In a snare drum's wire tensioner, this part moves 11.5 mm up and down on a fixed deck, 20 mm wide, whose face is 9.1 mm above the drum. Measured from the lever's pivot, y up and z out from the drum, two rivets with 3 mm tails join it from below at y 27.2 and −15; the upper one takes the lever's drive at z 4.3. A carrier plate, 17 mm wide, lies on its outer face and travels 4 mm either way, kept by a third rivet from above at y −2. The carrier hangs on an M4 stem at z 19, and a thumb nut with an 8 mm neck bears downward at y 35.5. A 7 mm spring round the stem pushes up from the carrier. The cords' pull of 105 N passes through all this. Volume is 10,000 a year.

The slide is a flat runner with a shelf for the thumb nut, so I blank it from 1.9 mm S355 strip and bend the top outward. It is 17 mm wide, like the carrier, and runs from y −21 to 35.5.

The flange reaches z 25.5, and its 4.3 mm hole passes the stem. The nut's neck bears on its top and the spring on its underside.

The cords' 105 N enters at z 19 and leaves at z 4.3, which bends the plate. The weakest place is the upper rivet's countersink, where 12.3 mm of width is left: 105 x 14.7 / 7.4 mm³ is about 209 MPa, against a yield of 355 MPa.

All three rivet holes are countersunk to 4.7 mm on the far side from the rivet, so the tails finish flush and both faces slide freely. The free corners are rounded to 5 mm, and the part is tumbled and chromed.

The model, in OpenSCAD:

```openscad
// Slide.

$fn = 96;

BEND_R = 1.6;
PLATE_T = 1.9;
PLAY = 0.05;
SLIDE_Z = 3.3 + 3 * (PLATE_T + PLAY);
CRANK = 11.5;
LINK_L = 16;
OVER_CENTRE = 10;
TAIL_HOLE = 3.1;
SINK_D = 4.7;
GUIDE_Y = -15;
KEEPER_Y = -2;
SLIDE_W = 17;
SLIDE_Y = [-21, 35.5];
SLIDE_CORNER = 5;
FLANGE_END = 25.5;
STEM_Z = 19;
STEM_HOLE = 4.3;
eps = 0.01;

// Height of the slide's stud, at a crank angle from dead centre.
function toggle(angle) =
    CRANK * cos(angle) + sqrt(pow(LINK_L, 2) - pow(CRANK * sin(angle), 2));

STUD_Y = toggle(-OVER_CENTRE);

SLIDE_TOP = SLIDE_Z + PLATE_T;
FLANGE_Y = SLIDE_Y[1] - PLATE_T;

// Hole whose countersink takes a rivet's tail flush.
module rivet_hole() {
    depth = PLATE_T + 0.1;
    translate([0, 0, -depth])
        cylinder(d = TAIL_HOLE, h = depth + eps);
    translate([0, 0, -SINK_D / 2])
        cylinder(r1 = 0, r2 = SINK_D / 2 + eps, h = SINK_D / 2 + eps);
}

// Side view of the bent plate, y across and z up.
module bent_profile() {
    centre = [FLANGE_Y - BEND_R, SLIDE_TOP + BEND_R];
    step = 360 / $fn;
    polygon(concat(
        [[SLIDE_Y[0], SLIDE_Z]],
        [for (a = [-90:step:0]) centre + (BEND_R + PLATE_T) * [cos(a), sin(a)]],
        [[SLIDE_Y[1], FLANGE_END], [FLANGE_Y, FLANGE_END]],
        [for (a = [0:-step:-90]) centre + BEND_R * [cos(a), sin(a)]],
        [[SLIDE_Y[0], SLIDE_TOP]]
    ));
}

// What rounding takes off a plate's corner, from the centre of the arc.
module corner_waste() {
    linear_extrude(PLATE_T + 2 * eps)
        difference() {
            square(SLIDE_CORNER + eps);
            circle(SLIDE_CORNER);
        }
}

module slide() {
    difference() {
        rotate([90, 0, 90])
            linear_extrude(SLIDE_W, center = true)
                bent_profile();

        for (side = [0, 1])
            mirror([side, 0, 0]) {
                translate([SLIDE_W / 2 - SLIDE_CORNER, SLIDE_Y[1] + eps, FLANGE_END - SLIDE_CORNER])
                    rotate([90, 0, 0])
                        corner_waste();
                translate([SLIDE_W / 2 - SLIDE_CORNER, SLIDE_Y[0] + SLIDE_CORNER, SLIDE_Z - eps])
                    rotate(-90)
                        corner_waste();
            }

        for (y = [STUD_Y, GUIDE_Y])
            translate([0, y, SLIDE_TOP])
                rivet_hole();

        translate([0, KEEPER_Y, SLIDE_Z])
            rotate([180, 0, 0])
                rivet_hole();

        translate([0, SLIDE_Y[1] + eps, STEM_Z])
            rotate([90, 0, 0])
                cylinder(d = STEM_HOLE, h = PLATE_T + 2 * eps);
    }
}

slide();
```
